The control console of a woodworking machine needs a place for a keyboard on its front wall.

- The wall is 2 mm sheet steel, 660 mm wide. It has three M4 threads in a row, 260 mm apart, centred and 757 mm above the floor.
- The keyboard is 560 x 104 mm and 26 mm high. Its lead leaves at the right-hand end and goes up and over the side.
- The keyboard must not slide off when bumped, and the operator's hands must reach the front row of keys.
- Somebody will lean on the front edge: allow 100 N.
- Dusty workshop; wiped or blown clean daily.
- 120 consoles a year, with one each.

Leaning sets the back edge. With 100 N at the front, 120 mm from the wall, the moment is 12 N m. The back flange is 55 mm high and takes the screws 42 mm above the tray's underside. The bend is rounded, so the flange bears on the wall only from 4 mm up, and the screws share 12,000 / 38 = 316 N, about 105 N each, which is little for an M4. At the bend, the 2 mm sheet sees 12,000 / (632 x 2² / 6) = 28 MPa.

It is one piece of DC01, cut by laser and bent up on all four sides, 640 x 120 mm, which keeps it inside the wall's width. The sides are 26 mm high and stiffen the tray. The front is only 20 mm, lower than the keys, so it stops the keyboard but not the hands. Relieved corners let the flanges bend freely and dust escape. Black powder coating wipes clean.

The part in FreeCAD (millimetres):

```python
"""Keyboard tray.

The origin is the middle of its underside, 715 above the floor and 60 in front of the wall; +y points to the wall.
"""

import math

import FreeCAD as App
import Part
from FreeCAD import Vector

CLEARANCE = {3: 3.4, 4: 4.5, 5: 5.5, 6: 6.6, 8: 9, 10: 11}
SHEET = 2
CONSOLE_X = (1665, 2325)
UP, BACK = Vector(0, 0, 1), Vector(0, 1, 0)


def row(count, pitch, middle=0):
    return [middle + (k - (count - 1) / 2) * pitch for k in range(count)]


def length(span):
    return span[1] - span[0]


def bent(size, long, t, first, last):
    """A channel along y, size wide outside, with flanges of these heights; bends have an inner radius of one thickness."""
    x = size / 2
    bend = x - 2 * t  # the bends' axes are at x = -bend and x = bend, z = 2 * t

    def point(px, pz):
        return Vector(px, -long / 2, pz)

    def line(a, b):
        return Part.LineSegment(point(*a), point(*b)).toShape()

    def arc(a, b, side, radius):
        k = radius * math.sqrt(0.5)
        return Part.Arc(point(*a), point(side * (bend + k), 2 * t - k), point(*b)).toShape()

    section = Part.Wire([
        line((-x, first), (-x, 2 * t)),
        arc((-x, 2 * t), (-bend, 0), -1, 2 * t),
        line((-bend, 0), (bend, 0)),
        arc((bend, 0), (x, 2 * t), 1, 2 * t),
        line((x, 2 * t), (x, last)),
        line((x, last), (x - t, last)),
        line((x - t, last), (x - t, 2 * t)),
        arc((x - t, 2 * t), (bend, t), 1, t),
        line((bend, t), (-bend, t)),
        arc((-bend, t), (-x + t, 2 * t), -1, t),
        line((-x + t, 2 * t), (-x + t, first)),
        line((-x + t, first), (-x, first)),
    ])
    return Part.Face(section).extrude(BACK * long)


def pan(w, long, t, near, far, front, back):
    """A sheet on z = 0, w by long outside, with flanges of these heights turned up and its corners relieved."""
    sides = bent(w, long - 4 * t, t, near, far)
    ends = bent(long, w - 4 * t, t, front, back).rotated(Vector(0, 0, 0), UP, 90)
    return sides.fuse(ends).removeSplitter()


CONSOLE_W = length(CONSOLE_X)


def make_keyboard_tray():
    tray = pan(CONSOLE_W - 20, 120, SHEET, 26, 26, 20, 55)
    holes = [
        Part.makeCylinder(CLEARANCE[4] / 2, 8 + 0.5, Vector(x, 60 - SHEET - 0.5, 42), BACK)
        for x in row(3, 260)
    ]
    return tray.cut(holes)


result = make_keyboard_tray()
Part.show(result)
```
